- A robot's base must turn a full circle and then stop between 180° and 183° either way. This lever, pushed aside by a lug on the turret, is the stop.
- Datum: the lever's pivot, 385 mm behind the base axis.
- Pivot: shoulder screw, 16 mm diameter, 20.3 mm under its head.
- Lug: 32 mm wide, sweeping radius 253 to 294 mm about the base axis.
- Pocket in the base: two side walls, each 15° to the centreline. They start 19 mm ahead of the pivot and 26 mm off the centreline, and end 73 mm ahead. The lever rests on one after swinging 21°.
- Load: 27 kN from the lug at the drive's peak torque. An overrun at speed may spoil the lever, but it must be quick to replace.
- 150 a year, indoors.

Swung 21° against a wall that stands at 15°, the lever needs flanks tapered by 6° to lie flat on it. That gives a plain outline: a 20 mm radius round the pivot, an 8 mm radius at the tip, and 115 mm between them. On the centreline it overlaps the lug's path by 32 mm, so the lug cannot pass without moving it.

At the stop the lug's corner presses 94 mm from the pivot, and the wall supports the flank out to 83 mm. Only 11 mm overhangs. 27 kN × 11 mm on a section of 1,700 mm³ makes about 175 MPa, well within quenched and tempered 42CrMo4.

The piece is flat, so it is cut by laser from plate ground to 20 mm, within 0.1 mm, which leaves at least 0.2 mm of play under the screw's head. Plate as rolled may be up to about 1 mm thicker, and the screw would then clamp the lever. Only the 16 mm hole is reamed. One screw releases it after a crash.

The model, in build123d:

```python
"""Stop lever."""

import math
from typing import NamedTuple
from build123d import *

ADD = Mode.ADD
CUT = Mode.SUBTRACT


def polar(r, angle):
    return r * math.cos(math.radians(angle)), r * math.sin(math.radians(angle))


def outline(plane, points):
    """A polygon; a third number rounds its corner."""
    with BuildSketch(plane) as sketch:
        Polygon(*[p[:2] for p in points], align=None)
        for p in points:
            if len(p) > 2 and p[2]:
                fillet(sketch.vertices().sort_by_distance((p[0], p[1], 0))[0], p[2])
    return sketch.sketch


def hull(plane, a, ra, b, rb):
    """Two circles and the tangents between them."""
    way = math.degrees(math.atan2(b[1] - a[1], b[0] - a[0]))
    turn = math.degrees(math.acos((ra - rb) / math.dist(a, b)))
    on = lambda c, r, angle: Vector(*c) + Vector(*polar(r, way + angle))
    with BuildSketch(plane) as sketch:
        with BuildLine():
            ThreePointArc(on(a, ra, turn), on(a, ra, 180), on(a, ra, -turn))
            Line(on(a, ra, -turn), on(b, rb, -turn))
            ThreePointArc(on(b, rb, -turn), on(b, rb, 0), on(b, rb, turn))
            Line(on(b, rb, turn), on(a, ra, turn))
        make_face()
    return sketch.sketch


def spin(profile, place=Pos(), mode=ADD):
    """Revolves (radius, height) about the z of a place."""
    revolve(outline(Plane(place * Rot(90, 0, 0)), profile), Axis(place), mode=mode)


class Seat(NamedTuple):
    """A machined face or bore: all within d is cut away from the floor (the place) up to height; inside hollow there is nothing to cut."""
    place: Location
    d: float
    height: float
    hollow: float = 0
    lead: float = 0  # chamfer at the mouth of a fit
    stud: float = 0  # diameter of a spigot that is left standing


class Holes(NamedTuple):
    """Like holes, drilled d to depth; tapped to thread_depth, or reamed."""
    places: list
    d: float
    depth: float
    thread: float = 0
    thread_depth: float = 0
    pitch: float = 0
    reamed: bool = False


def reamed(places, d, depth):
    return Holes(places, d, depth, reamed=True)


def cutter_shape(cut):
    """The room that one seat or hole leaves, about z."""
    if isinstance(cut, Seat):
        r, top = cut.d / 2, cut.height
        wall = [(r, top - cut.lead), (r + cut.lead, top)] if cut.lead else [(r, top)]
        profile = [(cut.stud / 2, 0), (r, 0), *wall, (cut.stud / 2, top)]
    else:
        r, mouth = cut.d / 2, (cut.thread or cut.d) / 2
        step = [(r, -cut.thread_depth), (mouth, -cut.thread_depth)] if cut.thread else []
        profile = [(0, -cut.depth - 0.6 * r), (r, -cut.depth), *step, (mouth, 1), (0, 1)]
    with BuildPart() as room:
        spin(profile)
    return room.part


def machine(cuts):
    """Cuts seats and holes from the piece that is being built."""
    seats = [cutter_shape(cut).moved(cut.place) for cut in cuts if isinstance(cut, Seat)]
    holes = [room.moved(p) for cut in cuts if isinstance(cut, Holes) for room in [cutter_shape(cut)] for p in cut.places]
    for rooms in filter(None, (seats, holes)):
        add(rooms, mode=CUT)


LEVER_LENGTH = 115
LEVER_ENDS = (20, 8)
LEVER_T, LEVER_PIN = 20, 16
LEVER_CUTS = [reamed([Pos(0, 0, LEVER_T)], LEVER_PIN, LEVER_T + 2)]


def stop_lever_blank():
    with BuildPart() as lever:
        extrude(hull(Plane.XY, (0, 0), LEVER_ENDS[0], (-LEVER_LENGTH, 0), LEVER_ENDS[1]), LEVER_T, dir=(0, 0, 1))
    return lever.part


with BuildPart() as lever:
    add(stop_lever_blank())
    machine(LEVER_CUTS)

result = lever.part
```
